Two identical beams, front and rear, are the backbone of a solar panel washing robot; 800 are needed a year. Each spans 1,438 mm between end plates and takes half of an 883 N lifting load through crossbars, held by M6 screws from above, 690 mm either side of mid-length. A sealed bay hangs between the beams by rims that lie on top of them, held by M6 screws put in from below, at -228, -46, 60 and 306 mm. Track units bolt up from below with M6 at ±368 and, in front, ±492. Sensor brackets need pairs of M4 screws 16 mm apart, centred at ±336 and ±524, on the side facing the other beam. On the rear beam that side also takes M5 screws at ±483 and ±501, 3.5 mm below the beam's axis, driven from the far side. Plugs 45 mm long close the ends. The bay wall is 24 mm from the beam's axis on one side and the deck skirt 24 mm on the other. Wash water reaches it.

Bending governs. With 441 N at mid-length on supports 1,380 mm apart, the moment is 142 N m at the -46 mm bay screw. A 30 x 30 x 3 mm square tube keeps 1,857 mm³ of section modulus there after its holes, so it sees 77 MPa, under half the yield of 6063-T6. Standard tube, sawn, drilled in a jig and anodised, needs no tool.

The bay screws pass a 12 mm hole in the lower wall and clamp the upper wall through a 7 mm one, so they do not crush the tube. Countersunk 9 mm holes below take flush M6 rivet nuts, because a 3 mm wall is too thin for an M6 thread under load. The M4 bracket screws are tapped straight into it.

The bay screws are not symmetrical, so a tube cannot be turned end for end. Bracket holes are therefore made in both sides, and both tubes get the M5 holes and all the rivet-nut holes: one part serves front and rear.

CAD program (FreeCAD, mm):

```python
"""Frame tube."""

import FreeCAD as App
import Part
from FreeCAD import Vector

LENGTH = 1450
DECK_Z = 156
SHEET = 2
END_T = 6
SKIN = LENGTH / 2 - END_T
UNDER_Z = DECK_Z - SHEET
HANDLE_Y = 690
CLEAR = {3: 3.4, 4: 4.5, 5: 5.5, 6: 6.6, 8: 9, 10: 11}  # ISO 273 medium
WIDE = {4: 5, 5: 6.5, 6: 7}  # for holes whose place depends on bends
TUBE = 30
TUBE_WALL = 3
BAR_T = 12
TUBE_TOP = UNDER_Z - BAR_T
TUBE_Z, TUBE_UNDER = TUBE_TOP - TUBE / 2, TUBE_TOP - TUBE
PLUG = 23
HEAD_WAY = 12  # passes the head of an M6 cap screw
RIVET_NUT_HOLE = 9
RIVET_NUT_HEAD = 10
BAY_SCREW_YS = (-228, -46, 60, 306)
TRACK_Y = 430
TRACK_W = 60
PLATE_Y = 37
PLATE_BOLT = 25
CLEAT_SPAN = 18
CLEAT_HEAD_WAY = 10
SENSOR_ASIDE = TRACK_W / 2 + 64
SIDE_SENSOR_YS = (TRACK_Y + SENSOR_ASIDE, TRACK_Y - SENSOR_ASIDE)
BRACKET_SPAN = 16
UP, DOWN = Vector(0, 0, 1), Vector(0, 0, -1)
SIDES = (-1, 1)

TRACK_BOLT_YS = [e * TRACK_Y + s * (PLATE_Y + PLATE_BOLT) for e in SIDES for s in SIDES]
CLEAT_YS = (TRACK_BOLT_YS[0], TRACK_BOLT_YS[-1])
CLEAT_Z, CLEAT_SCREW_YS = TUBE_UNDER + PLUG / 2, [y + s * CLEAT_SPAN / 2 for y in CLEAT_YS for s in SIDES]
BRACKET_YS = [e * y + k * BRACKET_SPAN / 2 for y in SIDE_SENSOR_YS for e in SIDES for k in SIDES]
TUBE_HOLES = [(y, way, d) for y in BAY_SCREW_YS for way, d in ((UP, WIDE[6]), (DOWN, HEAD_WAY))] + [(e * HANDLE_Y, UP, CLEAR[6]) for e in SIDES]
CLEAT_HOLES = [(y, s, d) for y in CLEAT_SCREW_YS for s, d in zip(SIDES, (CLEAR[5], CLEAT_HEAD_WAY))]  # the heads pass the outer wall and bear on the inner one
TUBE_TAPS = [(y, Vector(s, 0, 0), 4) for s in SIDES for y in BRACKET_YS]

BORE = TUBE - 2 * TUBE_WALL
tube = Part.makeBox(TUBE, 2 * SKIN, TUBE, Vector(-TUBE / 2, -SKIN, -TUBE / 2))
tube = tube.cut(Part.makeBox(BORE, 2 * SKIN + 2, BORE, Vector(-BORE / 2, -SKIN - 1, -BORE / 2)))

# each hole runs from the middle of the tube out through one wall
for y, way, d in TUBE_HOLES + TUBE_TAPS:
    tube = tube.cut(Part.makeCylinder(d / 2, TUBE, Vector(0, y, 0), way))
for y in TRACK_BOLT_YS:
    tube = tube.cut(Part.makeCylinder(RIVET_NUT_HOLE / 2, TUBE, Vector(0, y, 0), DOWN))
    # 90 degree countersink
    tube = tube.cut(Part.makeCone(RIVET_NUT_HEAD / 2, 0, RIVET_NUT_HEAD / 2, Vector(0, y, -TUBE / 2), UP))
for y, s, d in CLEAT_HOLES:
    tube = tube.cut(Part.makeCylinder(d / 2, TUBE, Vector(0, y, CLEAT_Z - TUBE_Z), Vector(s, 0, 0)))

result = tube
Part.show(result)
```
